- Covers a solenoid valve on a robot's forearm, clamps it down and carries its connectors.
- Datum: the flat base under the valve, at its centre; X toward the coil.
- Base: 142 x 33 mm, X -38 to 104. M3 x 25 screws enter it by 5 mm at (±8, -9) and (94, -11).
- Valve: 60 x 27 x 18 mm high. G1/8 fittings on both long sides, at Z 9, within X ±24, up to 15 mm across.
- Coil: X 42 to 68, 3 W, continuous.
- Connectors: M8 panel plug at the +X end, Z 9; panel socket with a 10 mm thread on the +Y side at X 82, Z 13.
- Air tube: 6 mm, along X at Y 26, Z 9. Its pull must be taken near X 42.
- Height limit: 33 mm over the base.
- Yearly need: 500, no moulds.

The cover is a box of 2 mm walls, 28 mm high, which leaves 8 mm over the valve for wires. Printing it in PA12 powder needs no mould and lets bosses, windows and a tie eye grow from one shell.

Two bosses come down from the roof to Z 18 and press on the valve, so the same M3 screws hold cover and valve. The third boss, at the far end, reaches the base. All three heads sit in counterbores at Z 20, which makes a 25 mm screw enter the base by 5 mm.

A window 50 mm long and 18.5 mm high on each long side is open at the bottom, so the cover drops over the fittings already in the valve. Five slots over the coil let its 3 W out.

Beside the tube stands a short post with an eye. A cable tie through it takes the pull before it reaches the fitting.

The model, in build123d:

```python
"""Valve shroud."""

from build123d import *

UP = (Align.CENTER, Align.CENTER, Align.MIN)
DOWN = (Align.CENTER, Align.CENTER, Align.MAX)
M3_CLEAR = 3.4
M3_COUNTERBORE = 6.2
TUBE_D = 6
ELBOW_RISE = 5.5
VALVE_H = 27
VALVE_W = 18
VALVE_HOLE_PITCH = 16
VALVE_HOLE_Y = -9
G18_HEX_H = 7
SHROUD_ENDS, SHROUD_W, SHROUD_H, SHROUD_WALL, SHROUD_R = (-38, 104), 33, 28, 2, 5
SHROUD_WINDOW = (50, 18.5)
SHROUD_SCREW_SEAT = 20
SHROUD_BOSS_D = 9
END_SCREW_AT = (94, -11)
VENT_X, VENT_PITCH, VENT_COUNT, VENT = 55, 5, 5, (2, 18)
PANEL_HOLE = 8.3
TIE_X = 42
TIE_W = 2.5
TIE_T = 1
TIE_Y, TIE_POST_L, TIE_BRIDGE = VALVE_H / 2 + G18_HEX_H + ELBOW_RISE, 9, 2.5
SOCKET_X, SOCKET_Z, SOCKET_HOLE = 82, 13, 10.3


def shroud_plan(inset=0):
    start, end = SHROUD_ENDS
    with BuildSketch() as plan:
        with Locations(((start + end) / 2, 0)):
            RectangleRounded(end - start - 2 * inset, SHROUD_W - 2 * inset, SHROUD_R - inset)
    return plan.sketch


def valve_screws(z):
    return [(side * VALVE_HOLE_PITCH / 2, VALVE_HOLE_Y, z) for side in (1, -1)]


def shroud_screws(z):
    return [*valve_screws(z), (*END_SCREW_AT, z)]


end = SHROUD_ENDS[1]
with BuildPart() as shroud:
    extrude(shroud_plan(), SHROUD_H)
    fillet(shroud.edges().group_by(Axis.Z)[-1], SHROUD_WALL)
    extrude(shroud_plan(SHROUD_WALL), SHROUD_H - SHROUD_WALL, mode=Mode.SUBTRACT)
    with BuildSketch(Plane.XZ):
        RectangleRounded(SHROUD_WINDOW[0], 2 * SHROUD_WINDOW[1], SHROUD_WALL)
    extrude(amount=SHROUD_W, both=True, mode=Mode.SUBTRACT)
    with Locations(*valve_screws(VALVE_W)):
        Cylinder(SHROUD_BOSS_D / 2, SHROUD_H - SHROUD_WALL - VALVE_W, align=UP)
    with Locations(END_SCREW_AT):
        Cylinder(SHROUD_BOSS_D / 2, SHROUD_H - SHROUD_WALL, align=UP)
    with Locations(*shroud_screws(SHROUD_H)):
        CounterBoreHole(M3_CLEAR / 2, M3_COUNTERBORE / 2, SHROUD_H - SHROUD_SCREW_SEAT)
    with BuildSketch(Plane.XY.offset(SHROUD_H)):  # vents over the coil
        with Locations((VENT_X, 0)), GridLocations(VENT_PITCH, 0, VENT_COUNT, 1):
            SlotOverall(VENT[1], VENT[0], rotation=90)
    extrude(amount=-SHROUD_WALL, mode=Mode.SUBTRACT)
    with Locations(Plane((end, 0, VALVE_W / 2), z_dir=(1, 0, 0))):
        Hole(PANEL_HOLE / 2, SHROUD_WALL)
    with Locations(Plane((SOCKET_X, SHROUD_W / 2, SOCKET_Z), z_dir=(0, 1, 0))):
        Hole(SOCKET_HOLE / 2, SHROUD_WALL)
    with Locations(Plane((TIE_X, TIE_Y - TUBE_D / 2, VALVE_W / 2), x_dir=(1, 0, 0), z_dir=(0, 1, 0))):  # post with an eye for the tube's tie
        Box(TIE_POST_L, TUBE_D, TIE_Y - TUBE_D / 2 - SHROUD_W / 2, align=DOWN)
        with Locations((0, 0, -TIE_BRIDGE)):
            Box(TIE_W + 1, TUBE_D, TIE_T + 1, align=DOWN, mode=Mode.SUBTRACT)

result = shroud.part
```
